Joins a gearmotor's shaft to a wheel axle, in line, inside a bearing housing.

- Datum: the gearhead's mounting face.
- Gearhead shaft: 12 mm, ends 16 mm from the face. A register stands 2 mm proud round it.
- Axle: 12 mm, with a k5 seat, starts at 16.5 mm.
- Each shaft has a 4 x 4 x 10 mm key with round ends, standing 1.5 mm out of the shaft. Key centres lie at 10 and 23 mm.
- The housing's bore is 24 mm. The first bearing's face lies at 29 mm.
- Torque: 3.5 N m rated, 7 N m peak, in both directions.
- It must stay put on the axle while the gearhead is pulled off for service.
- Greased, closed space, indoors.
- 240 a year.

There are 27 mm between register and bearing and only 24 mm across, so a jaw or bellows coupling has no room. The housing already centres both shafts, which lets a rigid keyed sleeve do the job.

It is turned from C45, 22 mm across and 25 mm long. That leaves 1 mm to the housing all round and 1 mm at each end. One reamed 12.03 mm bore runs right through, so both shafts share one axis and slide in by hand. One broached keyway serves both keys.

At the 7 N m peak a key passes 7 / 0.006 = 1,170 N. Over its 6 mm straight length and 1.5 mm height that is 130 MPa, which C45 bears. The wall over the keyway is about 3 mm.

An M4 set screw sits opposite the keyway, 20 mm from the gearhead's end, and grips the axle only. The gearhead's shaft can slide out. The sleeve is blackened, which hardly changes the bore.

The part in CadQuery (millimetres):

```python
"""Coupling. Its origin is the middle of its gearhead end, 3 mm from the gearhead's mounting face; z runs toward the wheel.

KEY_X and COUPLING_X count from the robot's middle, 137 mm behind that face.
"""

import cadquery as cq

EDGE = 0.3
KEYED_BORE = 12.03
KEY_W = 4
KEYWAY_TO = 7.8
KEY_X = (147, 160, 199)  # key centres: gearhead shaft, axle's inner end, and the wheel hub's, which is not in this part
COUPLING_X, COUPLING_L, COUPLING_D = 140, 25, 22


def sleeve(d, bore, length, edge=EDGE):
    part = cq.Workplane("XY").circle(d / 2).circle(bore / 2).extrude(length)
    if edge:
        part = part.edges("%CIRCLE").chamfer(edge)
    return part


keyway = cq.Workplane("XY").box(KEYWAY_TO, KEY_W, COUPLING_L, centered=(False, True, False))
set_screw = (
    cq.Workplane("YZ", origin=(0, 0, KEY_X[1] - COUPLING_X))
    .circle(4 / 2)
    .extrude(-COUPLING_D)
)  # set screw M4

coupling = sleeve(COUPLING_D, KEYED_BORE, COUPLING_L).cut(keyway).cut(set_screw)

result = coupling
```
